- A hydraulic travel motor pokes out of the inboard face of a crawler's motor plate. This part keeps stones and rubble off its sides.
- Datum: the motor's axis and the plate's inboard face.
- The plate is round behind the axis, radius 182 mm. Its edges then run forward, closing in by 15 degrees each, to a cross plate 285 mm ahead of the axis.
- The motor's valve block stands 66 mm out from the face, with small plugs to 69.
- Twelve M14 bolt heads on a 236 mm circle need a socket.
- Hoses leave forward, and the inboard side must stay open for service.
- Track shoes pass round outside a radius of 245 mm.
- Knocks from stones, mud, no steady load.
- 400 a year.

The guard has to wrap the motor behind, above and below, and leave the front and the inboard side open. A single strip bent to a U does that: 8 mm S355, laser-cut, rolled round its middle and welded on edge to the motor plate.

The inside radius is 167 mm. The M14 heads reach 130 mm from the axis, so 37 mm stay free for a socket. The outside radius is 175, which leaves 7 mm of plate edge for a weld. The arc covers 210 degrees, and two straight legs of 240 mm carry on at the plate's own 15 degree taper. They stop about 8 mm short of the cross plate.

At 68 mm wide the strip covers the valve block's 66 mm; only the small plugs stand 1 mm proud. The track's shoes stay 70 mm away.

The model, in build123d:

```python
"""Motor guard."""

import math
from build123d import *

POCKET_TAPER = 15
MOTOR_GUARD_R, MOTOR_GUARD_T, MOTOR_GUARD_W, MOTOR_GUARD_LEG = 167, 8, 68, 240


def polar(radius, degrees):
    return radius * math.cos(math.radians(degrees)), radius * math.sin(math.radians(degrees))


leg = Vector(polar(MOTOR_GUARD_LEG, 180 + POCKET_TAPER))
with BuildPart() as guard:
    with BuildSketch():
        with BuildLine():
            arcs = [CenterArc((0, 0), r, -90 - POCKET_TAPER, 180 + 2 * POCKET_TAPER) for r in (MOTOR_GUARD_R, MOTOR_GUARD_R + MOTOR_GUARD_T)]
            for end, run in ((1, leg), (0, Vector(leg.X, -leg.Y))):
                Polyline(arcs[0] @ end, arcs[0] @ end + run, arcs[1] @ end + run, arcs[1] @ end)
        make_face()
    extrude(amount=MOTOR_GUARD_W)

result = guard.part
```
